Lower housing of a pluggable optical transceiver, 50,000 a year. Millimetres: x behind the nose, y from the middle, z below the cover seam.

- Cage: body 18.35 ±0.1 wide, 6.9 deep, 78 long; latch shoulders x 27, 0.8 deep, 90 N; heat sink underneath.
- LC plugs: bays 4.69 square, y ±3.125, catches x 2.9, latch room to z 7.2.
- Optics: 2.9 sleeves on z 2.345, flanges ending x 16.4.
- Board: 1.0 thick, underside z 1.65, card 13.3 wide out through the rear wall, 3.1 hole at x 63.1, 40 N push; chips 0.9 high at x 37, y ±3.125, with 1.5 pads.
- Cover: M1.6 screws, x 13 and 63.1; gasket 0.55 x 0.9.
- Sliders: inner face y 7.65, z 0.1–5.2, with guide lips 0.65 thick down to z 5.9; springs 1.9 x 9 on z 2.8.
- Bail: pins x 3.3, z 2.8; pegs reach 2.75, teeth 3.2; 90° draws pins 1.6 forward.

Every bay, recess and pocket can open toward the seam, and the hollow under the rear web downward, so I die cast the shell in zinc without slides, then drill, tap and nickel plate. Guiding faces get 0.5° of draft, 0.06 a side over the depth, which keeps the width in its band; most other cores get 2°. The upright walls of the bail's pockets, up to 5.6 deep, the sides of the hollow, 1.8 deep, and the walls of the gasket's rebate, 0.65 deep, open by 0.5° toward their mouths too, since without draft they would drag on the die as the casting leaves it. The bail's pockets widen from their feet up, by up to 0.05 a side, so the bail keeps its play of 0.1.

The latch room is deeper than the body, so the nose has a hump 8.3 deep. The floor is 1.0 thick.

Saddles are 2.95 wide for the sleeves. A 3.0 boss through the board's hole takes the push: 40 / (3 x 1) = 13 MPa. Pedestals rise to z 3.7, leaving 1.15 for the pads, a 23% squeeze. The gasket's rebate is 0.65 deep, for 28%.

The pegs' pocket has its rear wall at 3.3 − 1.6 + 2.75 = 4.45, so a full swing gives the 1.6. A 45° ledge holds the teeth. The shoulders' edges are eased by 0.3, leaving 0.5 flat.

CAD program (CadQuery, mm):

```python
"""Shell. z = 0 is the cover seam and z points up, so the brief's depths are negative here."""

from math import radians, tan
import cadquery as cq

LENGTH, WIDTH, HEIGHT = 78, 18.4, 8.5
COVER_T = 1.6
COVER_END = 66
DEPTH = HEIGHT - COVER_T
EDGE_R, CORNER_R = 0.3, 0.4
WALL, ROOM_R, PLAY, GUIDE, CLOSE = 1, 0.8, 0.1, 0.07, 0.05  # with the play a side: loose, guiding and locating
DRAFT, CORE_DRAFT = 0.5, 2  # faces that guide, or that a standard fixes, take the small draft
NOSE_W, NOSE_DEPTH, CAM_WALL = 13.8, 5.4, 4.5
HUMP_X, HUMP_LEAN, HUMP_DEPTH, CHIN_R = 1.6, 0.5, 8.3, 0.8
HUMP_END, SINK_RAMP = 8.8, 4
GUARD_T, GUARD_R, HEEL_R, WEB_Z = 0.85, 0.6, 1.4, -4.1
PORT = 4.69
PORT_PITCH = 6.25
AXIS_Z, PORT_TOP = -PORT / 2, PORT * (1 + tan(radians(DRAFT)))  # the port has its size at the axis
LATCH_SLOTS = [(3.5, 6), (2.4, 6.7)]  # width and depth, for the plug's latch and its lever
RELIEF_W, RELIEF_DEPTH = 5.6, 1.2
RELIEF_L, CATCH_X, CATCH_END, CATCH_DEPTH, BAY_END = 1.2, 2.9, 7.8, 7.2, 12.6
PORTS = [(0, -PORT_PITCH / 2), (0, PORT_PITCH / 2)]  # transmit, receive
SLEEVE_D = 2.9
SADDLES = [(BAY_END, 14.4), (16.4, 18.6)]
SADDLE_D = SLEEVE_D + CLOSE
OPTICS_W, BOARD_ROOM_X, BOARD_ROOM_W, REAR_WALL, PASSAGE_W = 12.4, 30.2, 15.7, 64.8, 14.3
SPIGOT_H = 0.45
REBATE_W = 0.75
SCREW_XS = (13, 63.1)
SCREW_D = 1.6
TAP_DRILL, TAP_Z, DRILL_Z, FRONT_BOSS_D, REAR_BOSS_D, SEAT_D = 1.25, -4.3, -5.4, 2.7, 3, 4.2
LEG_W = 2.4
LEG_T = 1.1
PIN_Z = -2.8
CAM_THROW = 2.2
PIN_X, LEG_IN = CAM_WALL - LEG_W / 2, NOSE_W / 2 + PLAY
LEG_OUT = LEG_IN + LEG_T
TRAVEL = 1.6
SPARE = 0.2
PEG_D = 1.1
PEG_IN = 6.2
CAM_LEAN = 5
CAM_GAP = 0.3
CAM_FRONT, CAM_X = PIN_X - PEG_D - CAM_GAP, PIN_X - TRAVEL + CAM_THROW + PEG_D / 2
TOOTH_REACH = 3.2
DETENT_LIFT = 0.4
LEDGE_ANGLE = radians(45)
BRINK = TOOTH_REACH - DETENT_LIFT
SHOULDER_X = 27
NOTCH_END = 29
NOTCH_Z = -3.65
RAIL_Z = -5.3
END_GAP = 0.3
EASE, EASE_L = 0.3, 0.5  # lead-ins of the latch shoulders
EYE_IN = LEG_OUT + PLAY
DIP_X = 21.5
SLIDER_IN, LIP_END, LIP_T, LIP_H = 7.65, 26, 0.65, 0.6
RECESS_Y, GROOVE_OUT = SLIDER_IN - GUIDE - CLOSE, SLIDER_IN + LIP_T + GUIDE
SPRING_D = 1.9
SPRING_L = 9
SPRING_X, SPRING_Y, LUG_L = 7.3, EYE_IN - PLAY - SPRING_D / 2, 0.9
LUG_X, POCKET_IN, POCKET_H = SPRING_X + SPRING_L, SPRING_Y - SPRING_D / 2 - PLAY, SPRING_D + 2 * PLAY
BOARD_T = 1
BOARD_Z = COVER_T - 2.25
PARTS_Z = BOARD_Z - BOARD_T
LEDGE_XS, LEDGE_Y, TRACK_GAP = (32, 45, 58), 7.1, 0.2  # metal stays clear of the tracks
CHIP_X = 37
CHIP = 4
CHIP_H = 0.9
PAD_R = 0.5
PAD_GAP = 1.15
PEDESTAL, PEDESTAL_Z = CHIP + 0.6, PARTS_Z - CHIP_H - PAD_GAP


def plan(x0, x1, width, ys=(0,), z=0, r=0):
    """A rectangle from x0 to x1 at each y, on the level z."""
    sketch = cq.Sketch().push([((x0 + x1) / 2, y) for y in ys]).rect(x1 - x0, width).reset()
    if r:
        sketch = sketch.vertices().fillet(r).reset()
    return cq.Workplane("XY", origin=(0, 0, z)).placeSketch(sketch)


def both_sides(x0, x1, y0, y1, z=0):
    """A rectangle and its twin across the middle."""
    return plan(x0, x1, y1 - y0, [side * (y0 + y1) / 2 for side in (-1, 1)], z)


def room_plan(grow=0):
    """The plan of the room for optics and board, larger by grow all round."""
    x0, x1, x2 = SADDLES[1][1], BOARD_ROOM_X, REAR_WALL
    y0, y1 = OPTICS_W / 2, BOARD_ROOM_W / 2
    points = [(x0, -y0), (x1, -y0), (x1, -y1), (x2, -y1), (x2, y1), (x1, y1), (x1, y0), (x0, y0)]
    room = cq.Wire.makePolygon([cq.Vector(x, y, 0) for x, y in points], close=True)
    room = room.fillet2D(ROOM_R, room.Vertices())
    if grow:
        room = room.offset2D(grow)[0]
    return cq.Workplane("XY").newObject([room]).toPending()


def pocket_core(x0, y0, y1, foot):
    """A core behind x0, from y0 to y1 on the level foot, with sides that open toward the seam."""
    opening = -foot * tan(radians(DRAFT))
    return plan(x0, BAY_END, y1 - y0 + 2 * opening, [(y0 + y1) / 2]).extrude(-DEPTH, taper=DRAFT)


def bail_pockets():
    """What one side of the shell leaves free for the bail's peg and tooth."""
    draft = tan(radians(DRAFT))
    # rear wall to release, front wall to drive home, floor as the open stop
    lean = tan(radians(CAM_LEAN))
    foot = CAM_X - PEG_D / 2 * lean
    cam = (
        cq.Workplane("XZ")
        .polyline([(CAM_FRONT + PIN_Z * draft, 0), (CAM_FRONT, PIN_Z), (foot, PIN_Z), (foot - PIN_Z * lean, 0)])
        .close()
        .extrude(-WIDTH / 2)
        .intersect(pocket_core(0, PEG_IN - PLAY, LEG_IN, PIN_Z))
    )
    # the detent's ledge, and the arc on which the tooth runs on
    brink, back = PIN_X + BRINK, PIN_X + TOOTH_REACH + SPARE
    rise = (back - brink) / tan(LEDGE_ANGLE)
    detent = (
        cq.Workplane("XZ")
        .moveTo(PIN_X - DETENT_LIFT, PIN_Z)
        .circle(TOOTH_REACH)
        .extrude(-WIDTH / 2)
        .polyline([(PIN_X, PIN_Z), (brink, PIN_Z), (back, PIN_Z + rise), (back - (PIN_Z + rise) * draft, 0), (PIN_X, 0)])
        .close()
        .extrude(-WIDTH / 2)
        .intersect(pocket_core(PIN_X, NOSE_W / 2, EYE_IN, RAIL_Z))
    )
    return cam.union(detent)


def shell_outside():
    """The shell's outer form, before anything is cored out."""
    body = plan(CAM_WALL, LENGTH, WIDTH).extrude(-DEPTH, taper=DRAFT)
    body = body.faces("<Z").edges(">X").fillet(HEEL_R)
    body = body.faces("<Z").edges("<Y or >Y").fillet(EDGE_R)
    # hollow under the rear web, with a ramp that lifts the cage's fingers and heat sink
    hollow = (
        cq.Workplane("XZ")
        .polyline([(COVER_END, -DEPTH), (LENGTH, -DEPTH), (LENGTH, WEB_Z - WALL), (COVER_END + SINK_RAMP, WEB_Z - WALL)])
        .close()
        .extrude(WIDTH / 2, both=True)
        # its sides open downward
        .intersect(plan(COVER_END - 1, LENGTH + 1, WIDTH - 2 * WALL, z=-DEPTH).extrude(DEPTH, taper=DRAFT))
    )
    # nose, with the hump over the plugs' latches
    nose = plan(0, HUMP_END, NOSE_W, r=EDGE_R).extrude(-HUMP_DEPTH, taper=DRAFT)
    chin = (
        cq.Workplane("XZ", origin=(0, NOSE_W, 0))
        .polyline([(0, -NOSE_DEPTH), (0, -HUMP_DEPTH), (HUMP_X + HUMP_LEAN, -HUMP_DEPTH), (HUMP_X, -NOSE_DEPTH)])
        .close()
        .extrude(2 * NOSE_W)
        .edges("|Y").edges(">Z").edges(">X")
        .fillet(CHIN_R)
    )
    return body.cut(hollow).union(nose).cut(chin)


def shell_casting():
    shell = shell_outside()
    ports = [y for _, y in PORTS]
    floor = WALL - DEPTH

    # LC bays, round the front screw's boss, and the pockets for the optics' flanges
    front_boss = (
        cq.Workplane("XY", origin=(SCREW_XS[0], 0, -PORT))
        .circle(FRONT_BOSS_D / 2 + PORT * tan(radians(DRAFT)))
        .extrude(PORT, taper=DRAFT)
    )
    shell = shell.cut(plan(-1, BAY_END, PORT_TOP, ports).extrude(-PORT, taper=DRAFT).cut(front_boss))
    shell = shell.cut(plan(SADDLES[0][1], SADDLES[1][0], PORT_TOP, ports).extrude(-PORT, taper=DRAFT))

    # relief at each mouth, pocket behind the catch, and slots for the plug's latch
    cores = [(-1, RELIEF_L, RELIEF_W, 0, RELIEF_DEPTH), (CATCH_X, CATCH_END, PORT - PLAY, PORT, CATCH_DEPTH)]
    for x0, x1, width, start, depth in cores + [(-1, CATCH_X + 1, width, PORT, depth) for width, depth in LATCH_SLOTS]:
        shell = shell.cut(plan(x0, x1, width, ports, -start).extrude(start - depth, taper=CORE_DRAFT))

    # saddles, which widen toward the seam
    saddle_l = SADDLES[1][1] - BAY_END + 2
    saddle_top = SADDLE_D / 2 + PORT * tan(radians(CORE_DRAFT))
    for y in ports:
        saddle = (
            cq.Workplane("YZ", origin=(BAY_END - 1, y, AXIS_Z))
            .circle(SADDLE_D / 2)
            .extrude(saddle_l)
            .polyline([(-SADDLE_D / 2, 0), (SADDLE_D / 2, 0), (saddle_top, PORT), (-saddle_top, PORT)])
            .close()
            .extrude(saddle_l)
        )
        shell = shell.cut(saddle)

    # room for optics and board, and the gasket's rebate, level with the board's back
    shell = shell.cut(room_plan().extrude(floor, taper=CORE_DRAFT).faces("<Z").edges().fillet(EDGE_R))
    shell = shell.cut(room_plan(REBATE_W - CLOSE).extrude(BOARD_Z, taper=DRAFT))
    # passage for the card
    shell = shell.cut(plan(REAR_WALL - 1, COVER_END + 1, PASSAGE_W).extrude(PARTS_Z - TRACK_GAP, taper=CORE_DRAFT))

    # ledges and seat that carry the board, drawn at their feet on the floor
    ledge_h = PARTS_Z - floor
    flare = ledge_h * tan(radians(CORE_DRAFT))
    for x in LEDGE_XS:
        ledges = both_sides(x - WALL / 2 - flare, x + WALL / 2 + flare,
                            LEDGE_Y - flare, BOARD_ROOM_W / 2 + 0.3 + flare, floor)
        shell = shell.union(ledges.extrude(ledge_h, taper=CORE_DRAFT))
    seat = (
        cq.Workplane("XY", origin=(SCREW_XS[1], 0, floor))
        .circle(SEAT_D / 2 + flare)
        .extrude(ledge_h, taper=CORE_DRAFT)
    )
    shell = shell.union(seat)
    # web from the seat to the rear wall
    web_h = ledge_h - TRACK_GAP
    flare = web_h * tan(radians(CORE_DRAFT))
    web = plan(SCREW_XS[1] - flare, REAR_WALL + CORNER_R + flare, SEAT_D - 2 * TRACK_GAP + 2 * flare, z=floor)
    shell = shell.union(web.extrude(web_h, taper=CORE_DRAFT))
    # boss that locates the board, takes the plugging force and bears the cover
    rear_boss = (
        cq.Workplane("XY", origin=(SCREW_XS[1], 0, PARTS_Z))
        .circle(REAR_BOSS_D / 2)
        .extrude(-SPIGOT_H - PARTS_Z, taper=DRAFT)
    )
    shell = shell.union(rear_boss)

    # pedestals under the chips
    pedestals = plan(CHIP_X - PEDESTAL / 2, CHIP_X + PEDESTAL / 2, PEDESTAL, ports, floor, r=PAD_R + PLAY)
    shell = shell.union(pedestals.extrude(PEDESTAL_Z - floor, taper=2 * CORE_DRAFT))
    shell = shell.edges(
        cq.selectors.BoxSelector(
            (CHIP_X - PEDESTAL, -PORT_PITCH, floor - 0.01), (CHIP_X + PEDESTAL, PORT_PITCH, floor + 0.01)
        )
    ).fillet(EDGE_R)

    # open bay between the card's guards
    bay = plan(COVER_END, LENGTH + 1, WIDTH - 2 * GUARD_T).extrude(WEB_Z, taper=CORE_DRAFT)
    shell = shell.cut(bay.faces("<Z").edges("not >X").fillet(EDGE_R))
    # rounded tips of the guards
    tips = cq.Workplane("XZ", origin=(LENGTH, 0, 0)).rect(2 * GUARD_R, 2 * GUARD_R).extrude(WIDTH, both=True)
    rounding = cq.Workplane("XZ", origin=(LENGTH - GUARD_R, 0, -GUARD_R)).circle(GUARD_R).extrude(WIDTH, both=True)
    shell = shell.cut(tips.cut(rounding))

    # side recesses with the latch shoulders; grooves for the sliders' lips and spring pockets
    for x0, x1, y0, y1, z in [(CAM_WALL - 1, SHOULDER_X, LEG_OUT, WIDTH, RAIL_Z),
                              (SPRING_X, SHOULDER_X + CLOSE, RECESS_Y, WIDTH, RAIL_Z),
                              (DIP_X, NOTCH_END + CLOSE, RECESS_Y, WIDTH, NOTCH_Z),
                              (SPRING_X, LIP_END + END_GAP, RECESS_Y, GROOVE_OUT + CLOSE, RAIL_Z - LIP_H - 2 * PLAY),
                              (SPRING_X, LUG_X + LUG_L + END_GAP, POCKET_IN, SLIDER_IN, PIN_Z - POCKET_H / 2)]:
        shell = shell.cut(both_sides(x0, x1, y0, y1).extrude(z, taper=DRAFT))
    # what is taken off the outer edges of the latch shoulders
    for side in (-1, 1):
        ease = (
            cq.Workplane("XY", origin=(SHOULDER_X, side * WIDTH / 2, NOTCH_Z))
            .polyline([(EASE_L, 0), (0, EASE), (-EASE_L, 0), (0, -EASE)])
            .close()
            .extrude(RAIL_Z - NOTCH_Z, taper=DRAFT)
        )
        shell = shell.cut(ease)
    pockets = bail_pockets()
    return shell.cut(pockets).cut(pockets.mirror("XZ"))


shell = shell_casting()
# tapped hole
hole = (
    cq.Workplane("XZ")
    .polyline([(0, 0), (0, DRILL_Z - 0.3 * TAP_DRILL), (TAP_DRILL / 2, DRILL_Z), (TAP_DRILL / 2, TAP_Z),
               (SCREW_D / 2, TAP_Z), (SCREW_D / 2, 0)])
    .close()
    .revolve(360, (0, 0, 0), (0, 1, 0))
)
for x in SCREW_XS:
    shell = shell.cut(hole.translate((x, 0, 0)))

result = shell
```
